The beams of a gantry are bolted between its posts and cross beams. This part closes a beam's end and takes the bolts.

- Datum: the centre of the beam's end. The beam is a welded steel H, 228.6 mm high and 241.3 mm wide, with flanges of 12.7 mm and a web of 7.9 mm. The plate is welded to its end.
- The opposite face has four M20 threads, 120 mm apart across and 110 mm apart in height, centred on the datum.
- Nothing may stand out beyond the beam's outline.
- The joint carries 10 kN down and a bending moment of 8 kNm.
- The bolts are tightened from the beam's side.
- 48 a year.

The moment sets the thickness. About the lower flange the upper bolts have a lever of 163 mm, so each pulls 8 kNm / 163 mm / 2 = 24.5 kN. It acts 47 mm from the upper flange.

Ignoring the web's help, half the plate's width sees 24.5 kN × 47 mm / (121 × 19.05² / 6) = 156 MPa. A 12.7 mm plate would see 2.25 times as much, about 350 MPa, almost the 355 MPa at which S355 yields. I therefore take S355 flat, 19.05 mm thick.

The flat is 228.6 mm wide and sawn to 241.3 mm, exactly the beam's outline. Four holes of 22 mm are drilled in a jig and give each M20 bolt 2 mm of clearance. The web and flanges leave room for the bolt heads and a spanner.

The part in CadQuery (millimetres):

```python
"""End plate. X runs across the beam, Y up and Z out of the beam; the centre of the beam's end is at (120.65, 0, -9.525)."""

import cadquery as cq

THICK = 19.05

CLEAR = {6: 6.6, 8: 9, 10: 11, 12: 13.5, 16: 17.5, 20: 22}  # clearance holes, ISO 273
H_FLANGE, H_WEB = (241.3, 12.7), (7.938, 203.2)
H_WIDTH, H_DEPTH = H_FLANGE[0], H_WEB[1] + 2 * H_FLANGE[1]
JOINT_SCREWS = (120, 110)

result = (
    cq.Workplane("XY", origin=(H_WIDTH / 2, 0, 0))
    .box(H_WIDTH, H_DEPTH, THICK)
    .faces(">Z")
    .workplane()
    .rarray(*JOINT_SCREWS, 2, 2)
    .hole(CLEAR[20])
)
```
